Closing the back of an air cylinder at 4 bar, this part lets in the air that drives the piston forward and cushions the piston's return. From the tube's end inward, the 36 mm tube has a 34.4 mm mouth 5 mm deep and then an M34x1 thread to 13 mm; the piston's back face must stop at 14.2 mm against a rubber ring, 17 × 22 × 5 mm. Its nut, 15 mm over the corners, then reaches to 5 mm and the rod's end to 3.5 mm. The air fitting is G1/8, and the first air must reach the piston outside the rubber ring as well as inside. A rail lies along the tube and over the joint, so nothing may stand beyond 36 mm; 300 a year.

I turn the cap from 6061-T6 bar. A flange 6 mm thick and 36 mm across, flush with the tube, carries two flats 32 mm across for a spanner. The spigot has a centring land, an O-ring groove and 8 mm of M34x1 thread.

The G1/8 thread starts at the back and is 8 mm long. It opens into a 17 mm room that begins at 2 mm, so the rod's end stays 1.5 mm clear of the floor.

The rubber ring seats at 9.2 mm, which puts its face at 14.2 mm, 2.2 mm proud of the spigot. A 20.8 mm barb with an undercut behind it grips the 22 mm ring without glue. With the piston resting on the ring, air would press only inside it. A slot 29 mm long and 5 mm wide, cut 2.5 mm below the ring's seat, leads air underneath and out to the rest of the piston.

The model, in build123d:

```python
"""Rear cap."""

from math import acos, hypot, tan
from build123d import *

SLIP = 0.03  # play of a pilot or a pin
EDGE = 0.5  # edge break and lead-in
ROOT = 0.4  # radius in a turned shoulder
STROKE = 200
TUBE_D, CYLINDER_END = 36, 350
COLLAR_LENGTH = 56
CAP_LENGTH = 6
CAP_FLATS = 32
CAP_Y = CAP_LENGTH - CYLINDER_END
TUBE_THREAD, TUBE_SPIGOT = 34, 12  # its crests clear the piston's lips
BUSH_THREAD = 20
LAND = 1.5
SEALED = {TUBE_THREAD: (34.4, 32, 2.5), BUSH_THREAD: (20.5, 19, 1.5)}  # the socket's mouth, the groove's root and its width
PORT_D = 9.728
PORT_DRILL = 8.8
PORT_THREAD = 8
BUSH_BODY = 27.5
BUMPER_D = 22
BUMPER_T = 5
BUMPER_GRIP = 0.3
BARB_GRIP, BARB_UNDERCUT = 1.2, 1.5  # a barb bites into each bumper
BUSH_Y = -COLLAR_LENGTH - TUBE_SPIGOT
DISC_Y = BUSH_Y - BUSH_BODY - BUMPER_T - STROKE
PISTON_BODY = 21
DISC_T = 3
MAGNET_T = 5
MAGNET_PLAY = 0.3
PISTON_LENGTH = PISTON_BODY + MAGNET_T + MAGNET_PLAY
PISTON_Y = DISC_Y - DISC_T - PISTON_LENGTH
CAP_BUMPER_AT = PISTON_Y - BUMPER_T - CAP_Y
NUT_ROOM_D, NUT_ROOM_AT = 17, 2
BYPASS_LENGTH, BYPASS_WIDTH, BYPASS_DEPTH = 29, 5, 2.5


def contour(corners):
    """A turned outline. A corner is (diameter, z), with a chamfer's size or, negative, a radius as a third value.
    Gives (diameter, z, radius of the arc that ends there, positive if it turns left)."""
    points = []
    for i, (d, z, *cut) in enumerate(corners):
        if not cut:
            points.append((d, z, 0))
            continue
        here = Vector(d / 2, z)
        back, ahead = ((Vector(c[0] / 2, c[1]) - here).normalized() for c in (corners[i - 1], corners[(i + 1) % len(corners)]))
        radius = max(-cut[0], 0)
        leg = radius / tan(acos(back.dot(ahead)) / 2) if radius else cut[0]
        start, end = here + back * leg, here + ahead * leg
        points += [(2 * start.X, start.Y, 0), (2 * end.X, end.Y, radius if ahead.cross(back).Z > 0 else -radius)]
    return points


def half_section(corners):
    """The sketch of a closed contour, to be revolved about z."""
    points = contour(corners)
    with BuildSketch(Plane.XZ) as section:
        with BuildLine():
            for (d0, z0, _), (d1, z1, radius) in zip(points, points[1:] + points[:1]):
                if radius:
                    RadiusArc((d0 / 2, z0), (d1 / 2, z1), -radius)
                elif hypot(d1 - d0, z1 - z0) > 1e-6:
                    Line((d0 / 2, z0), (d1 / 2, z1))
        make_face()
    return section.sketch


def ring_section(inner_d, outer_d, z, width):
    """The sketch of a plain ring or groove that starts at z."""
    return half_section([(inner_d, z), (outer_d, z), (outer_d, z + width), (inner_d, z + width)])


def flats(z, across, turn=0):
    """The sketch of what is milled away for two spanner flats, square to y before the turn."""
    with BuildSketch(Plane.XY.offset(z)) as sketch:
        with PolarLocations(across, 2, start_angle=90 + turn):
            Rectangle(across, 2 * across)
    return sketch.sketch


def on_face(points, z, down=False):
    """Places for holes that enter a face at z, from above or from below."""
    return [Location((x, y, z), (180 * down, 0, 0)) for x, y in points]


def bored(d, depth, lead_in=EDGE):
    """A hole with a lead-in at the current places."""
    CounterSinkHole(d / 2, d / 2 + lead_in, depth, counter_sink_angle=90)


def sealed_spigot(thread, length, z, way):
    """Corners of a threaded spigot on the shoulder at z, from its end inward; way is the side on which it stands."""
    mouth, _, width = SEALED[thread]
    return [(thread, z + way * length, 0.8), (thread, z + way * (LAND + width / 2)), (mouth - 2 * SLIP, z + way * (LAND + width / 4)), (mouth - 2 * SLIP, z, -ROOT)]


def gland(thread, z, way):
    """The O-ring groove of a sealed spigot: root diameter, outer diameter, start and width."""
    _, root, width = SEALED[thread]
    return root, thread + 1, z + way * LAND + min(way, 0) * width, width


CAP_CONTOUR = [(PORT_DRILL, -CAP_LENGTH), (TUBE_D, -CAP_LENGTH, 0.3), (TUBE_D, 0, 0.2), *sealed_spigot(TUBE_THREAD, TUBE_SPIGOT, 0, 1)[::-1],
               (BUMPER_D - BARB_GRIP, TUBE_SPIGOT, EDGE), (BUMPER_D - BARB_GRIP, CAP_BUMPER_AT), (NUT_ROOM_D, CAP_BUMPER_AT), (NUT_ROOM_D, NUT_ROOM_AT, -ROOT),
               (PORT_DRILL, NUT_ROOM_AT)]
CAP_GLAND = gland(TUBE_THREAD, 0, 1)
CAP_UNDERCUT = (NUT_ROOM_D - 1, BUMPER_D - BUMPER_GRIP, CAP_BUMPER_AT, BARB_UNDERCUT)

with BuildPart() as cap:
    revolve(half_section(CAP_CONTOUR))
    for groove in (CAP_GLAND, CAP_UNDERCUT):
        revolve(ring_section(*groove), mode=Mode.SUBTRACT)
    with Locations(on_face([(0, 0)], -CAP_LENGTH, down=True)):
        bored(PORT_D, PORT_THREAD, 0.3)
    extrude(flats(-CAP_LENGTH, CAP_FLATS), CAP_LENGTH - 1, mode=Mode.SUBTRACT)
    with BuildSketch(Plane.XY.offset(CAP_BUMPER_AT - BYPASS_DEPTH)):
        SlotOverall(BYPASS_LENGTH, BYPASS_WIDTH)
    extrude(amount=TUBE_SPIGOT, mode=Mode.SUBTRACT)

result = cap.part
```
